1,500 wheels a year, six for each wooden toy truck. All six are the same piece: two run singly in front, four are glued face to face in pairs at the rear.

Each runs on a fixed steel sleeve 6.2 mm in diameter, between a 12 mm flange on the inside and a 9 mm screw head on the outside. The space between these is 17 mm for a single wheel and 33 mm for a pair. We want 0.5 to 1 mm of side play after painting.

The axle lies 31 mm above the ground, and the underside of the cargo box 33 mm above the axle; stay at least 1 mm clear of it. A pair may carry 126 N when somebody leans on a corner of the roof. The wheels roll on hard indoor floors, children hold them, and nobody will ever oil them.

Axle height and the spaces on the sleeves settle the main sizes: 62 mm in diameter, which clears the box by 2 mm, and 16 mm thick, which leaves 1 mm of side play, or about 0.9 mm once painted.

I turn it from round beech. The bore is 6.7 mm, half a millimetre over the sleeve, so it still turns freely when the wood swells. It stays free of paint. The flange and the screw head both overlap the bore and keep the wheel in place. With 126 N on a pair, the bore is pressed with 126 / (6.2 x 32) = 0.6 MPa on average, low enough for dry wood on steel.

Bore and tread are cut in the same chucking, so the wheel runs true. Both faces carry the same bevel, 4 mm wide and 1.5 mm deep, so a wheel fits either way round. The tread's edges are rounded to 1.5 mm for hands and floors. After parting off, the second face is finished in soft jaws.

CAD program (CadQuery, mm):

```python
"""Wheel."""

import cadquery as cq

EASE = 1.5  # radius of the eased edges; the others are broken by sanding and drawn sharp
WHEEL_D, WHEEL_T, BEVEL_W, BEVEL_T = 62, 16, 4, 1.5
WHEEL_BORE = 6.7  # runs on the bush

r, t = WHEEL_D / 2, WHEEL_T / 2
wheel = (
    cq.Workplane("XZ")
    .polyline([
        (WHEEL_BORE / 2, -t), (r - BEVEL_W, -t), (r, BEVEL_T - t), (r, t - BEVEL_T), (r - BEVEL_W, t),
        (WHEEL_BORE / 2, t),
    ])
    .close()
    .revolve(360, (0, 0, 0), (0, 1, 0))
    .edges(cq.selectors.RadiusNthSelector(-1))
    .fillet(EASE)
)

result = wheel
```
